Each robot has two of these drives, so 1,600 carriers are needed yearly. The part holds a motor, its rear bearing and a brake in line behind a gear, so that the drive slides into its housing as one unit. Heights count from the housing's face, positive toward the gear.

The housing has a 77 mm bore, and twelve M3 threads on an 84 mm circle, from X, for screws that also clamp the gear's 90 mm flange. A 3 mm dowel sits at 15° on that circle, and three M2 screws at 45°, 165° and 285° hold the gear on beforehand; their heads, 2 mm high, lie in wells in the housing's face, 4.5 mm wide and 2.5 mm deep. The stator is 70 mm across, from −7 to −25 mm, with 5 mm coils at both ends. A 73 mm bearing shield closes the front from −1 mm. The rear bearing, 32 mm outside, lies from −31 to −38 mm on a 1.6 mm spring washer. Behind it sits a 58 mm brake with three M3 screws on a 50 mm circle. Peak torque through the flange is 105 N m.

Almost every seat is round and on one axis, so the part is a cup turned from 6061-T6, which is light and draws heat from the stator.

A 2.5 mm flange lies between housing and gear. At 3.3 kN a screw, friction holds 12 × 3300 × 0.15 × 0.042 = 249 N m, over twice the peak. The cup is 76.9 mm outside, 0.1 mm under the bore, so it slides in.

The stator rests on a step in a 70.05 mm seat, with room for retaining compound. An O-ring groove, 1.5 mm deep from −4 to −6.5 mm, seals the cup in the housing and leaves about 2 mm of wall round the stator's seat. A rebate at the front takes another O-ring round the shield, to keep the gear's grease in.

The floor is 9.6 mm thick because it houses bearing and washer, and it gives the brake's screws ample thread. A 7 mm notch at −30° lets the motor leads out.

The model, in build123d:

```python
"""Medium carrier."""

import math
from build123d import *

SEAM = 0.5  # running gap between a band and the link beside it
BAND_FLANGE, BAND_ROOM = 1, 0.5  # a band's flange covers the gear's screws, and the seam's seal runs on it
SEAM_WIDTH = 4.5
SEAM_DEPTH = 2.5
CUP_PLAY = 0.1
DOWEL_PRESS = 0.02
BOND, BEARING_BOND, BAND_BOND = 0.05, 0.02, 0.1  # room for retaining compound
LEAD_IN = 0.4
CLEAR = {2: 2.4, 2.5: 2.9, 3: 3.4, 4: 4.5, 6: 6.6, 8: 9}
HEAD = {2: (3.8, 1.5), 2.5: (4.5, 2), 3: (5.5, 2.5), 4: (7, 3), 6: (10, 5), 8: (13, 6)}  # ISO 4762: head and key
DOWEL_D = 3
FINE_DEPTH = 1.2
FINE_WIDTH = 2
GEAR_SCREWS, GEAR_DOWEL_ANGLE = 12, 15
KEEPERS = 3
KEEPER_ANGLE = 45
PRESSURE_T = 4
CAM_RECESS = 2
SEAL_WIDTH = 4
SHIELD_SUNK = 1
WASHER_LIP = 1
GROOVE_TOP = -4
GROOVE_WIDTH = 2.5
GROOVE_DEPTH = 1.5
TUBE_STEP = 1
FLAT_DEPTH = 0.5
READER_PILLAR = 6
RING_GAP = 1
END_LIP = 0.6
MOTOR_ANGLE = -30
NOTCH_WIDTH = 7
COVER_SPIGOT_IN = 1.5
BOARD_T = 1.6
COLLAR_D = 6.4


class Joint:
    """The sizes of one frame of joint, and the heights that follow from them."""

    def __init__(s, **sizes):
        vars(s).update(sizes)
        s.flange_d = s.d - 2
        s.band = s.carrier_t + s.gear_t + s.screw + BAND_ROOM + BAND_FLANGE
        s.link_face = s.band + SEAM
        s.out = s.carrier_t + s.gear_length
        s.disc_under = s.out - s.disc
        s.cam_top = s.disc_under - 1.5
        s.cam_under = s.cam_top - s.cam_width
        s.shaft_top = s.cam_under + CAM_RECESS
        s.nose_top = s.cam_under - 1.5
        s.front_z = s.nose_top - SEAL_WIDTH - 1.5 - s.front[2]
        s.stack_top = -2 - s.coil
        s.stack_under = s.stack_top - s.stack
        s.floor_top = s.stack_under - s.coil - 1
        s.rear_z = s.floor_top - s.rear[2]
        s.washer_z = s.rear_z - s.washer[3]
        s.floor_under = s.washer_z - WASHER_LIP
        s.brake_under = s.floor_under - s.brake_t
        s.reader_top = s.brake_under - READER_PILLAR
        s.reader_under = s.reader_top - BOARD_T
        s.shaft_under = s.reader_top + RING_GAP
        s.ring_seat = s.rear[0] - 2 * FLAT_DEPTH
        s.tube = (s.tail[0] + TUBE_STEP, s.tube_bore)
        s.tube_shoulder = s.reader_under - RING_GAP
        s.end_top = s.reader_under - READER_PILLAR
        s.tail_z = s.end_top - s.tail[2]
        s.tube_under = s.tail_z - END_LIP
        s.web_front = s.out + s.output_t
        s.web_back = s.web_front + s.web
        s.spline_d = s.body_d - 8
        s.flange_seal = s.spline_d - 2 * FINE_WIDTH
        s.cover_seal = s.cover_d - 2 * COVER_SPIGOT_IN
        s.cover_seat = s.cover_seal + 2 * FINE_DEPTH
        s.pocket_d = s.body_d + 2
        s.seam_d = s.pocket_d + 2 * SEAM_WIDTH
        s.seam_floor = s.link_face + SEAM_DEPTH
        s.pressure_width = HEAD[s.link_screw][0] + 1
        s.spot_d = s.link_pcd + s.pressure_width + 1
        s.link_pitch = 360 / (s.link_screws + 4)
        s.tie_r = s.pilot / 2 - 3.5
        s.trunk_z = s.web_back + PRESSURE_T + COLLAR_D / 2
        s.notch_r = s.stator / 2 - 8


MEDIUM = Joint(
    name="Medium", d=92, pitch_seat=68.5, roll_seat=111, crown=51, chin=0.3, rim=38, slant=26, wall=5.5,  # elbow
    cap_y=69, cap_d=71, cap_pcd=85, cap_screw=3, cover_d=76,
    size=20, rated=64, peak=105, speed=180, teeth_d=50.8, body_d=76, gear_length=30, gear_t=5, ring_bore=69,  # gear
    disc=7, cam_width=8, cam_pcd=23.5, cam_screw=3, pcd=84, screw=3, screw_length=16, thread=9.5, collar=12,
    stator=70, stack=18, coil=5, stator_bore=51, stator_rim=2, rotor_bore=40, torque=1.25, amps=12, rpm=3500,  # motor
    cup_d=77, carrier_t=2.5, shield_d=73, nose_d=47, shaft_bore=17, tube_bore=13,  # cartridge
    front=(30, 42, 7, 6806), rear=(20, 32, 7, 6804), tail=(15, 21, 4, 6702), washer=(31.6, 26.4, 0.4, 1.6, 50), shaft_seal=40, hub_seal=(35, 42),
    brake_d=58, brake_t=15, brake_pcd=50, brake_screw_length=20, brake_torque=0.8,
    output_t=2.5, pilot=36, web=6, link_pcd=50, link_screw=4, link_screws=12, link_screw_length=18,  # output
    heat_y=27, ear_angle=112, ear_r=39.5, ear=9,  # heat plate
    grams=dict(flexspline=72, ring=123, spline=365, cam=95, stack=195, windings=90, rotor=112, brake=220, disc=30), lead=1.8)


def polar(r, angle, z=0):
    return Vector(r * math.cos(math.radians(angle)), r * math.sin(math.radians(angle)), z)


def circle_of(pcd, count, start=0):
    """The (x, y) of holes on a bolt circle."""
    return [(p.X, p.Y) for p in (polar(pcd / 2, start + 360 * k / count) for k in range(count))]


def disc(d, z0, z1, mode=Mode.ADD):
    with Locations((0, 0, (z0 + z1) / 2)):
        Cylinder(d / 2, abs(z1 - z0), mode=mode)


def bore(d, z0, z1):
    disc(d, z0, z1, Mode.SUBTRACT)


def chamfered(corners):
    """A half section as (diameter, z) from corners (diameter, z) or (diameter, z, chamfer)."""
    out = []
    for before, (d, z, *size), after in zip(corners[-1:] + corners, corners, corners[1:] + corners[:1]):
        for other in (before, after) if size else ():
            far = math.hypot((other[0] - d) / 2, other[1] - z)
            out.append((d + (other[0] - d) * size[0] / far, z + (other[1] - z) * size[0] / far))
        if not size:
            out.append((d, z))
    return out


def half_section(corners):
    """The sketch that a round piece is revolved from."""
    return Plane.XZ * Face(Wire.make_polygon([(d / 2, z) for d, z in chamfered(corners)]))


def keepers(s):
    return circle_of(s.pcd, KEEPERS, KEEPER_ANGLE)


def carrier_section(s):
    flange, cup, groove, step = s.flange_d - BAND_BOND, s.cup_d - CUP_PLAY, s.cup_d - 2 * GROOVE_DEPTH, s.stator - s.stator_rim
    lip, seat, rebate = s.washer[1] + 1, s.washer_z, s.shield_d + 2 * FINE_WIDTH
    return [(s.shield_d, s.carrier_t - FINE_DEPTH, 0.2), (rebate, s.carrier_t - FINE_DEPTH), (rebate, s.carrier_t, 0.1), (flange, s.carrier_t, LEAD_IN), (flange, 0, 0.2), (cup, 0),
            (cup, GROOVE_TOP), (groove, GROOVE_TOP), (groove, GROOVE_TOP - GROOVE_WIDTH), (cup, GROOVE_TOP - GROOVE_WIDTH),
            (cup, -s.collar), (s.cup_d - 1, -s.collar - 2), (s.cup_d - 1, s.floor_under, 0.5), (lip, s.floor_under, 0.3), (lip, seat), (s.rear[1] + BEARING_BOND, seat),
            (s.rear[1] + BEARING_BOND, s.floor_top, LEAD_IN), (step, s.floor_top), (step, s.stack_under), (s.stator + BOND, s.stack_under),
            (s.stator + BOND, -SHIELD_SUNK, LEAD_IN), (s.shield_d, -SHIELD_SUNK)]


s = MEDIUM

with BuildPart() as cup:
    revolve(half_section(carrier_section(s)), Axis.Z)
    with Locations(*circle_of(s.pcd, GEAR_SCREWS)):
        bore(CLEAR[s.screw], 0, s.carrier_t)
    with Locations(polar(s.pcd / 2, GEAR_DOWEL_ANGLE)):
        bore(DOWEL_D - DOWEL_PRESS, 0, s.carrier_t)
    with Locations(*keepers(s)):
        bore(CLEAR[2], 0, s.carrier_t)
    with Locations(*circle_of(s.brake_pcd, 3)):
        bore(3, s.floor_under, s.floor_top)
    with BuildSketch(Plane.XY.offset(s.floor_under)):  # way out for the motor's leads
        SlotCenterPoint(polar(s.cup_d / 2, MOTOR_ANGLE), polar(s.notch_r + NOTCH_WIDTH / 2, MOTOR_ANGLE), NOTCH_WIDTH)
    extrude(amount=s.floor_top + 1.5 - s.floor_under, mode=Mode.SUBTRACT)

result = cup.part
```
